A tiny solar motor drives a toy's axle through one pair of gears, and this is the small gear on the motor. Distances run from the motor's front face.

- Spindle: plain steel, 0.8 mm diameter, 4.6 mm long. The gear must grip it without glue.
- Mating gear: 32 teeth, module 0.3, 20 degrees, profile shift −0.9, tip diameter 9.9 mm, root diameter 8.4 mm. Its teeth lie from 2.25 to 3.75 mm, and its 4 mm hub from 1.2 to 4.8 mm.
- Ratio 4:1. Centres are 6.0 mm apart in use, 6.1 mm when the toy is lifted.
- Torque up to 0.09 mN m, speed up to 12,000 rpm, both directions, no lubrication.
- 200,000 a year.

The ratio fixes 8 teeth. Acetal runs dry with low friction, and moulding suits teeth this small at this volume.

A profile shift of +0.9 matches the mating gear and makes each tooth 0.67 mm thick at the pitch circle, against 0.47 unshifted. It also sharpens the tips. The addendum is therefore cut to 0.7 modules, which leaves a land of 0.08 mm; at a full module the flanks would meet before the tip.

The piece is 4.0 mm long. Pressed on flush with the spindle's end, it stands 0.6 mm clear of the motor. Its 3.5 mm flange takes the first millimetre and ends 0.65 mm before the mating teeth.

A round bore would rely on a very close tolerance to grip. This one has three flats, 0.73 mm across their inscribed circle, which the 0.8 mm spindle crushes as it enters. A cone at the flange end leads it in.

The part in OpenSCAD (millimetres):

```openscad
/* Pinion. z = 0 is the flange's end face, 0.6 mm in front of the motor's front face; z points away from the motor. */

$fn = 96;

SPINDLE_TIGHT = 0.01;
LEAD = 0.3;
GEAR_MODULE = 0.3;
PINION_TEETH = 8;
SHIFT = 0.9;
PINION_ADDENDUM = 0.7;
GEAR_ADDENDUM = 1.4;
TIP_CLEARANCE = 0.4;
PINION_L = 4.0;
FLANGE_D = 3.5;
FLANGE_T = 1.0;
FLATS_TIGHT = 0.07;
SPINDLE_D = 0.8;
eps = 0.01;

// Centre of the circle through three points.
function arc_centre(a, b, c) =
    let (u = b - a, v = c - a)
    a + [v.y * (u * u) - u.y * (v * v), u.x * (v * v) - v.x * (u * u)] / (2 * cross(u, v));

// Points of the arc from a through b to c, for arcs of less than half a turn.
function arc(a, b, c, steps = 12) =
    let (m = arc_centre(a, b, c), p = a - m, q = c - m,
         start = atan2(p.y, p.x), sweep = atan2(cross(p, q), p * q))
    [for (i = [0 : steps]) m + norm(p) * [cos(start + sweep * i / steps), sin(start + sweep * i / steps)]];

// Involute teeth of 20 degrees; the first points along +x.
module gear_outline(teeth, shift, addendum, dedendum) {
    alpha = 20;
    pitch_r = GEAR_MODULE * teeth / 2;
    base_r = pitch_r * cos(alpha);
    root_r = pitch_r + GEAR_MODULE * (shift - dedendum);
    tip_r = pitch_r + GEAR_MODULE * (shift + addendum);
    thickness = GEAR_MODULE * (PI / 2 + 2 * shift * tan(alpha));

    function flank(r, tooth, side) =
        let (at = acos(min(base_r / r, 1)),
             angle = 360 * tooth / teeth
                 + side * ((thickness / 2 / pitch_r + tan(alpha) - tan(at)) * 180 / PI - alpha + at))
        [r * cos(angle), r * sin(angle)];

    low_r = max(base_r, root_r + 0.05);
    mid_r = (max(base_r, root_r) + tip_r) / 2;

    polygon([for (k = [0 : teeth - 1]) each concat(
        [flank(root_r, k, -1)],
        arc(flank(low_r, k, -1), flank(mid_r, k, -1), flank(tip_r, k, -1)),
        arc(flank(tip_r, k, 1), flank(mid_r, k, 1), flank(low_r, k, 1)),
        [flank(root_r, k, 1)]
    )]);
}

module pinion() {
    difference() {
        union() {
            linear_extrude(PINION_L)
                gear_outline(PINION_TEETH, SHIFT, PINION_ADDENDUM, GEAR_ADDENDUM + TIP_CLEARANCE);
            cylinder(d = FLANGE_D, h = FLANGE_T);
        }
        // three flats in the bore are crushed by the spindle, and grip as a knurl would
        translate([0, 0, -eps])
            linear_extrude(PINION_L + 2 * eps)
                intersection() {
                    circle(d = SPINDLE_D - SPINDLE_TIGHT);
                    circle(d = (SPINDLE_D - FLATS_TIGHT) / cos(60), $fn = 3);
                }
        // 45 degree lead-in
        translate([0, 0, -eps])
            cylinder(r1 = SPINDLE_D / 2 + LEAD / 2 + eps, r2 = SPINDLE_D / 4, h = LEAD + 0.05 + eps);
    }
}

pinion();
```
